Design the single leg that joins the front wheel's hub drive to the steering crown of a three-wheeled sweeper, 200 a year.

Heights are above ground, and sideways distances are from the tyre's middle plane.
- The wheel axis is at 125 mm. The hub reducer's mounting face is 36 mm to the left. It has six M8 threads on a 120 mm circle, the first level with the axis, and a case 138 mm across. The motor, 100 mm across, passes through the leg.
- The crown is a flat steel plate. Its underside is at 262 mm, it is 110 mm long fore and aft, and it reaches 54 mm to the left.
- Loads: 1,500 N vertical; 1,200 N sideways at the ground; 9 kN fore and aft at the axle when it hits a kerb.
- Outdoors, wet, with road grit.

With one leg, every wheel load arrives off centre, so thickness matters most. I use a 12 mm S355 plate, laser-cut, welded under the crown and powder-coated.

The reducer's case stiffens the plate round its hole. Above it, the weakest section is at the crown, 96 mm wide. The sideways load gives 1,200 × 262 / 2,304 = 136 MPa, and the vertical load adds 1,500 × 42 / 2,304 = 27 MPa. A kerb bends the leg in its plane by 9,000 × 137 / 18,432 = 67 MPa and also twists it; together that is about 170 MPa, half of S355's yield.

Round the reducer the leg is a disc of 148 mm, 5 mm larger all round than the case, with a 101 mm hole for the motor and six 9 mm holes. From there it tapers to 96 mm. That leaves 7 mm of crown at each end and 6 mm outside for the fillet weld.

The part in build123d (millimetres):

```python
"""Fork leg."""

import math
from build123d import *

CUT = Mode.SUBTRACT


def polar(r, angle, about=(0, 0)):
    return (about[0] + r * math.cos(math.radians(angle)), about[1] + r * math.sin(math.radians(angle)))


def rounded(points, closed=True):
    """Lines through points (u, v) or (u, v, radius), with a tangent arc at each corner that has a radius."""
    corners = []
    for k, point in enumerate(points):
        p = Vector(*point[:2])
        if len(point) == 2:
            corners.append((p, None, p))
            continue
        a, b = ((Vector(*points[i % len(points)][:2]) - p).normalized() for i in (k - 1, k + 1))
        half = math.radians(a.get_angle(b)) / 2
        reach = point[2] / math.tan(half)
        corners.append((p + a * reach, p + (a + b).normalized() * point[2] * (1 / math.sin(half) - 1), p + b * reach))
    edges = []
    for k, (start, middle, end) in enumerate(corners):
        if middle is not None:
            edges.append(Edge.make_three_point_arc(start, middle, end))
        following = corners[(k + 1) % len(corners)][0]
        if (closed or k < len(corners) - 1) and (following - end).length > 1e-6:
            edges.append(Edge.make_line(end, following))
    return Wire(edges)


def outline(points):
    face = Face(rounded(points))
    return face if face.normal_at().Z > 0 else -face


def ring(d, count, first=0, about=(0, 0)):
    return [polar(d / 2, first + 360 * k / count, about) for k in range(count)]


def discs(points, d):
    return [Face(Wire.make_circle(d / 2, Plane((*p, 0)))) for p in points]


def symmetric(half):
    """An outline from its right half."""
    return outline([*half, *[(-u, *rest) for u, *rest in half[::-1] if u]])


DRIVE_R = 125
CASE_PCD = 120
CROWN_Z = 262
FORK_T = 12
LEG_Y = -36

with BuildPart() as leg:
    with BuildSketch(Plane.XZ.offset(-LEG_Y)):
        with Locations((0, DRIVE_R)):
            Circle(74)
        add(symmetric([(70, DRIVE_R), (48, CROWN_Z)]))
        add(discs([(0, DRIVE_R)], 101) + discs(ring(CASE_PCD, 6, 0, (0, DRIVE_R)), 9), mode=CUT)
    extrude(amount=FORK_T)

result = leg.part
```
